- Hand of a small toy robot, simple in style: it should look slightly curled, not like a flat tab. It does not grip.
- It turns on an M4 screw at the wrist. There it lies flat on a plastic knuckle 9 mm across, whose stem reaches 7 mm from the screw's axis towards the forearm.
- On its outer side sits a spring washer 8 mm across, pressing with 39 N.
- The hand swings well past a right angle, and its curled part must clear the knuckle and the end of that stem.
- Near the tip it should take one more M4 screw from the kit, with a 7 mm head, on a flat.
- The wrist slips at about 0.04 N m. The knuckle itself turns on the forearm's rod at about 0.06 N m, and the hand is what one turns it by.
- Children hold it, so the outline has to be smooth. Used indoors; 100,000 a year.

A strip with one fold is enough to read as a curled hand. I bend it by 40°, with a palm and a shorter finger, both 10 mm wide and rounded at the end.

The palm's hole is 8.5 mm from the outer corner of the fold. The bend starts 8.0 mm from the wrist's axis, so it passes outside both the 4.5 mm radius of the knuckle and the stem's end at 7 mm. The washer lies fully on the flat palm.

The finger's hole is 4.3 mm from the corner. The finger is flat from 0.5 mm on, which leaves 3.8 mm for a screw head of 3.5 mm radius. Both holes are 4.2 mm.

0.8 mm DC01 is enough. The wrist's 40 N mm turns the palm in its own plane, where a strip is stiffest. Turning the knuckle by a hand that stands square to the forearm bends the palm across the sheet, its weak way: 60 N mm on (10 - 4.2) × 0.8² / 6 = 0.62 mm³ gives 97 N/mm², and DC01 yields at 140 or more. With the forearm held and the hand in line with it nothing slips, and a push of about 13 N across the fingertip starts to bend the palm at the knuckle's edge. One progressive die pierces, notches and folds the hand; tumbling rounds the edges, and nickel plating covers them.

The model, in CadQuery:

```python
"""Hand. The origin is the fold's outer corner, and the wrist's axis stands at x = 8.5.

The washer sits on the face at z = 0; the knuckle is on the +z side, to which the finger folds.
"""

import math
import cadquery as cq

HOLE = 4.2  # clearance for M4
STRIP_W = 10
T = 0.8  # sheet thickness
BEND_R = 0.6
HAND_PALM, HAND_FINGER, HAND_BEND = 8.5, 4.3, 40


def sin(angle):
    return math.sin(math.radians(angle))


def cos(angle):
    return math.cos(math.radians(angle))


def tan(angle):
    return math.tan(math.radians(angle))


def setback(bend):
    """From a bend's outer corner to where the sheet is flat again."""
    return (BEND_R + T) * tan(bend / 2)


def lug_plane(bend):
    """The outer face of a lug: x runs from the outer corner to the tip, z into the sheet."""
    return cq.Plane(origin=(0, 0, 0), xDir=(-cos(bend), 0, sin(bend)), normal=(sin(bend), 0, cos(bend)))


def leg(plane, start, hole):
    """A flat leg along x, square at start and round about its hole."""
    return (
        cq.Workplane(plane)
        .moveTo(start, -STRIP_W / 2)
        .lineTo(hole, -STRIP_W / 2)
        .threePointArc((hole + STRIP_W / 2, 0), (hole, STRIP_W / 2))
        .lineTo(start, STRIP_W / 2)
        .close()
        .moveTo(hole, 0)
        .circle(HOLE / 2)
        .extrude(T)
    )


start = setback(HAND_BEND)

palm = leg(cq.Plane.XY(), start, HAND_PALM)
finger = leg(lug_plane(HAND_BEND), start, HAND_FINGER)

# The sheet's section where the bend starts, folded up towards -x
bend = (
    cq.Workplane("YZ", origin=(start, 0, 0))
    .moveTo(0, T / 2)
    .rect(STRIP_W, T)
    .revolve(HAND_BEND, (0, BEND_R + T, 0), (1, BEND_R + T, 0))
)

result = palm.union(bend).union(finger)
```
